When a robot loads a lathe, a sprung pusher behind the cup seats it on the chuck's stop. This piece is the pusher's face. Datum: the cup's axis.

- Cup: its open rim, 66 to 72 mm across, rests on the piece.
- Two guide screws with M5 threads and 6 mm shoulders, 20 mm apart, 43.5 mm from the axis on the gripper's side. The first 1.5 mm next to each shoulder is undercut and has no thread.
- The gripper's body begins 50 mm from the axis.
- With the gripper empty and closed, its fingers come within 18 mm of the centre line on both sides, 33 to 45 mm from the axis. Their corners are rounded to 1.5 mm.
- Travel 5 mm; spring force 9 to 14 N.
- Coolant and chips; 600 a year.

A flat face and two threads are all that is needed, so it is one laser-cut piece of 4.76 mm S235, drilled and tapped in a jig and blackened.

The ring is 74 mm outside and 44 inside. It supports the whole rim width and leaves the middle open. A 26 mm gap interrupts it on the side away from the gripper.

A stem 32 mm wide carries it. That leaves 2 mm to the closed fingers on each side of the stem, and about 1 mm at the ring's rim. The stem ends 49 mm from the axis, 1 mm short of the gripper.

The guide screws thread straight into the plate. Their undercut takes 1.5 of its 4.76 mm, which leaves M5 four turns, enough for 14 N. The cup pushes off to one side of them: 14 × 43.5 = 609 N mm. At the threaded holes 22 mm of width remain, so the stress is about 7 MPa, and the plate stays flat under the cup.

The model, in FreeCAD:

```python
"""Backing ring. About the cup's centre; the cup's rim lies on its upper face."""

import FreeCAD as App
import Part
from FreeCAD import Vector

GRIPPER_H = 38
WORK_S = 88
RING_T = 4.76
RING_OD = 74
RING_ID = 44
RING_STEM = 32
RING_GAP = 26
ROD_X = 10
GUIDE_ROD = (6, 40, 5)
PUSHER_H = 13
RING_TAPS = [Vector(x, GRIPPER_H + PUSHER_H / 2 - WORK_S, 0) for x in (-ROD_X, ROD_X)]

disc = Part.makeCylinder(RING_OD / 2, RING_T)
bore = Part.makeCylinder(RING_ID / 2, RING_T)
gap = Part.makeBox(RING_OD, RING_GAP, RING_T, Vector(0, -RING_GAP / 2, 0))
for shape in (disc, bore, gap):
    shape.rotate(Vector(0, 0, 0), Vector(0, 0, 1), 90 - 20)

stem_l = WORK_S - GRIPPER_H - 1
stem = Part.makeBox(RING_STEM, stem_l, RING_T, Vector(-RING_STEM / 2, -stem_l, 0))
corners = [e for e in stem.Edges if e.BoundBox.ZLength > 1 and e.CenterOfMass.y < -stem_l + 0.1]
stem = stem.makeFillet(3, corners)

ring = disc.fuse(stem).removeSplitter()
ring = ring.cut(bore).cut(gap)
for point in RING_TAPS:
    ring = ring.cut(Part.makeCylinder(GUIDE_ROD[2] / 2, RING_T, point))

result = ring.removeSplitter()
Part.show(result)
```
